- Work surface inside a glove box: three equal plates side by side make up the tray. 450 a year.
- They lie loose in a frame, 558 mm wide and 412 mm from front to back inside. Ledges 10 mm wide run along its front and rear; the frame's rim stands 28 mm above them.
- A user with an arm in a sleeve must lift each plate out to wipe the floor below, and be able to take it out of the cabinet through an arm port.
- The port's bore is an oval 184 mm wide and 203 mm high; lugs at its sides narrow it to 164 mm.
- Culture dishes and instruments stand on the plates: 40 N on one of them, without visible sag.
- Warm humid gas at 40 °C; mild detergent or dilute peroxide.

The arm port decides the width. Turned on edge, a plate must pass the 203 mm height of the bore. A third of the frame is 186 mm, and with 0.5 mm of play the plate is 185.5 mm, which leaves about 17 mm. Two plates of 279 mm would not pass.

The length is 411 mm, 0.5 mm short of the frame at either end, so 9.5 mm rests on each ledge.

I rout it from 10 mm acrylic. With 40 N in the middle of the 392 mm free span, the stress is 3,920 / 3,092 = 1.3 MPa. The sag is 40 x 392³ / (48 x 3,000 x 15,460) = 1.1 mm; a 6 mm plate would sag 5 mm. That holds for a cool plate, freshly loaded. Under dishes that stand for weeks at 40 °C acrylic creeps, as if its modulus were only about 1,500 MPa, and both figures double: 2.2 mm for the 10 mm plate with all 40 N in the middle. Dishes spread over the plate give 5/8 of that, 1.4 mm. The eye catches about 1 mm in 392 mm, and less beside an unloaded plate, so the plate as drawn misses the need. It must become 15 mm thick, while the frame keeps its 10 mm walls. That divides the sag by 1.5³ = 3.4, to 0.6 mm with the load in the middle and 0.4 mm with it spread. Such a plate still passes the port on edge and lies 13 mm below the rim.

A slot of 60 x 20 mm near the front edge takes the fingers, because the plate lies below the rim and offers no edge to grip. The slot starts 4 mm behind the ledge, so fingertips can hook underneath.

The model, in OpenSCAD:

```openscad
// Tray plate.

$fn = 96;

THICK = 10;
TRAY_X = [-300, 278];
TRAY_Y = [64, 496];
LEDGE = 10;
TRAY_PLATES = 3;
TRAY_PLAY = 0.5;
eps = 0.01;

PLATE_W = (TRAY_X[1] - TRAY_X[0] - 2 * THICK) / TRAY_PLATES;

function about(middle, size) = [middle - size / 2, middle + size / 2];
function grown(span, by) = [span[0] - by, span[1] + by];

module slab(u, v, w) {
    translate([u[0], v[0], w[0]])
        cube([u[1] - u[0], v[1] - v[0], w[1] - w[0]]);
}

module slot_overall(length, width) {
    hull()
        for (side = [-1, 1])
            translate([side * (length - width) / 2, 0])
                circle(d = width);
}

difference() {
    slab(about(0, PLATE_W - TRAY_PLAY), grown(TRAY_Y, -THICK - TRAY_PLAY), [0, THICK]);
    translate([0, TRAY_Y[0] + THICK + LEDGE + 14, -eps])
        linear_extrude(THICK + 2 * eps)
            slot_overall(60, 20);  // for the fingers
}
```
